Four optical distance sensors look out through a robot's end walls, and each needs a holder that shades it and sets its distance. Datum: inner face of the wall at the opening's centre; x toward the robot's side, z outward, mm.

The wall is 1.5 thick, with an opening 29.8x8.4 and Ø3.4 holes at x ±18.8. Beyond x 15.3 a second sheet, 1.5 thick, lies against the wall's inner face, and the outer screw passes through it too.

The sensor sits in the middle of a board 45.5x10, holes on the same pitch, clamped behind the holder with its face at z -4. Small components stand up to 1.2 high within the middle 25x6. The beam must leave freely, spreading more sideways than up and down.

Indoor use, no load beyond the two M3 screws. 1,600 a year, for left and right, front and rear.

The piece is tiny, and hundreds fit into one powder bed, so I have it sintered in PA12 and spend nothing on a mould.

A block the size of the board, 4 mm deep, sets the distance. Its ear toward the robot's side is cut back by 1.5 mm, to lie on the second sheet while the rest lies on the wall. The block is symmetrical up and down, so the same piece, turned over, fits all four places.

A nose of 29.2 x 7.8 fills the opening with 0.3 mm to spare all round and stands 0.5 mm out of the wall, so the sheet's edge can't throw light back. Through it runs a funnel from 5.4 x 3 at the sensor to 14 x 6.4 outside, its side edges rounded. It opens by 34 degrees to each side and 21 up and down.

A pocket of 26 x 7 x 1.5 clears the components. The screws clamp wall, housing and board together.

The part in CadQuery (millimetres):

```python
"""Sensor housing. z = 0 is the inside of the wall; the ear at +x is stepped to lie on the second sheet."""

import cadquery as cq

T = 1.5
CLEAR_M3 = 3.4
SENSOR_SCREW_PITCH = 37.6
SENSOR_NOSE = (29.2, 7.8)
SENSOR_PROUD = 0.5
FUNNEL_MOUTH, FUNNEL_THROAT, FUNNEL_BLEND = (11.5, 6.4), (5.4, 3), 2.5
SENSOR_BOARD, SENSOR_DEPTH, SENSOR_POCKET = (45.5, 10), 4, (26, 7, 1.5)
PCB_CORNER = 2

face, (length, width, depth) = T + SENSOR_PROUD, SENSOR_POCKET

board = (
    cq.Workplane("XY")
    .rect(*SENSOR_BOARD)
    .extrude(-SENSOR_DEPTH)
    .edges("|Z")
    .fillet(PCB_CORNER)
)
step = cq.Workplane("XY", origin=(SENSOR_NOSE[0] / 2, 0, -T)).box(
    SENSOR_BOARD[0], SENSOR_BOARD[1], T, centered=(False, True, False)
)
nose = cq.Workplane("XY").rect(*SENSOR_NOSE).extrude(face)
pocket = cq.Workplane("XY", origin=(0, 0, -SENSOR_DEPTH)).rect(length, width).extrude(depth)
funnel = (
    cq.Workplane("XY", origin=(0, 0, face))
    .rect(*FUNNEL_MOUTH)
    .workplane(offset=depth - SENSOR_DEPTH - face)
    .rect(*FUNNEL_THROAT)
    .loft()
)
screws = (
    cq.Workplane("XY")
    .rarray(SENSOR_SCREW_PITCH, 1, 2, 1)
    .circle(CLEAR_M3 / 2)
    .extrude(-SENSOR_DEPTH)
)

housing = board.cut(step).union(nose).cut(pocket).cut(funnel)
housing = housing.faces(">Z").edges("|Y and (not (<X or >X))").fillet(FUNNEL_BLEND)

result = housing.cut(screws)
```
